- Keeps a treadmill's tilting deck from being lifted off its jack, for instance when someone grips the deck and not the carrying handles.
- The jack ends in a plastic pad, 56 wide, 40 deep and 15 high. Datum: the top edge of its front face.
- That face has two M4 threads, 11 deep, at x ±18 and 8 below the datum.
- A round bar of 14.29 mm, fixed to the deck, lies across the pad's top. As the slope changes, its axis travels between 9.5 and 24.4 behind the datum. It must slide and turn freely.
- The deck's belt runs 5.8 above the bar and tilts with it, from -5° to +25°.
- Pull: the base and jack hang from this piece, 50 N with a jerk.
- Wet with urine at times; 30 a year.

A strip folded once does this: one leg screwed to the pad's front face, the other reaching back over the bar. I use 1.21 mm stainless sheet, laser cut and bent, because it gets wet and the belt above leaves little height. The lip's top stands only 1.6 mm over the bar.

There is 0.4 mm between bar and lip, so the bar slides and turns without rubbing. The lip reaches 26 mm past the pad's face. That covers the bar's axis over all of its travel, with 1.6 mm to spare at the rear end. A lip of 20 mm ends 4.4 mm short of the axis there, so that a pull bears on the bar's slant, pushes the tall jack forward and can let the bar slip out. The lip can't be much longer: at a slope of about 15°, where the tilting belt comes nearest, it clears the belt by 1 mm.

The leg is weakest across its two screw holes, where 47 mm of the width are left, with a section modulus of 47 × 1.21² / 6 = 11.5 mm³. A pull of 50 N at 26 mm gives 113 MPa there, well within the sheet's strength. The free corners are rounded to 3 mm for the hands that clean here.

The part in FreeCAD (millimetres):

```python
"""Jack hook, drawn lying on its leg's front face: Y is up from the brief's datum, Z points back, and the pad's front face is at Z = 1.21."""

import FreeCAD as App
import Part
from FreeCAD import Vector
from math import radians, sin, cos

LIFT_BAR_D = 14.287
HEAD_LEN = 56
PAD_T = 15
HOOK_T, HOOK_REACH, HOOK_PLAY, HOOK_SCREWS = 1.21, 26, 0.4, [(s * 18, -8) for s in (-1, 1)]  # the reach passes the bar's axis at every slope
CLEARANCE = {2.5: 2.9, 3: 3.4, 4: 4.5, 5: 5.5, 6: 6.6}


def hook_sheet():
    """It reaches over the lift bar, so that the deck can't be lifted off the pad, nor the pad be pushed from under it."""
    half, bend = HEAD_LEN / 2, LIFT_BAR_D + HOOK_PLAY - HOOK_T
    t, top = HOOK_T, HOOK_REACH + HOOK_T

    def point(y, z):
        return Vector(-half, y, z)

    def bend_arc(r):
        a = radians(45)
        return Part.Arc(
            point(bend, 2 * t - r),
            point(bend + r * sin(a), 2 * t - r * cos(a)),
            point(bend + r, 2 * t),
        ).toShape()

    # A sheet with a flange bent up square, at an inner radius of one thickness
    outline = Part.Wire([
        Part.makeLine(point(-PAD_T, 0), point(bend, 0)),
        bend_arc(2 * t),
        Part.makeLine(point(bend + 2 * t, 2 * t), point(bend + 2 * t, top)),
        Part.makeLine(point(bend + 2 * t, top), point(bend + t, top)),
        Part.makeLine(point(bend + t, top), point(bend + t, 2 * t)),
        bend_arc(t),
        Part.makeLine(point(bend, t), point(-PAD_T, t)),
        Part.makeLine(point(-PAD_T, t), point(-PAD_T, 0)),
    ])
    sheet = Part.Face(outline).extrude(Vector(HEAD_LEN, 0, 0))

    # Outer corners of the web and the lip
    corners = []
    for e in sheet.Edges:
        c = e.CenterOfMass
        if abs(abs(c.x) - half) < 1e-4 and (abs(c.y + PAD_T) < 1e-4 or abs(c.z - top) < 1e-4):
            corners.append(e)
    return sheet.makeFillet(3, corners)


part = hook_sheet()
for x, y in HOOK_SCREWS:
    part = part.cut(Part.makeCylinder(CLEARANCE[4] / 2, HOOK_T + 2, Vector(x, y, -1)))

result = part
Part.show(result)
```
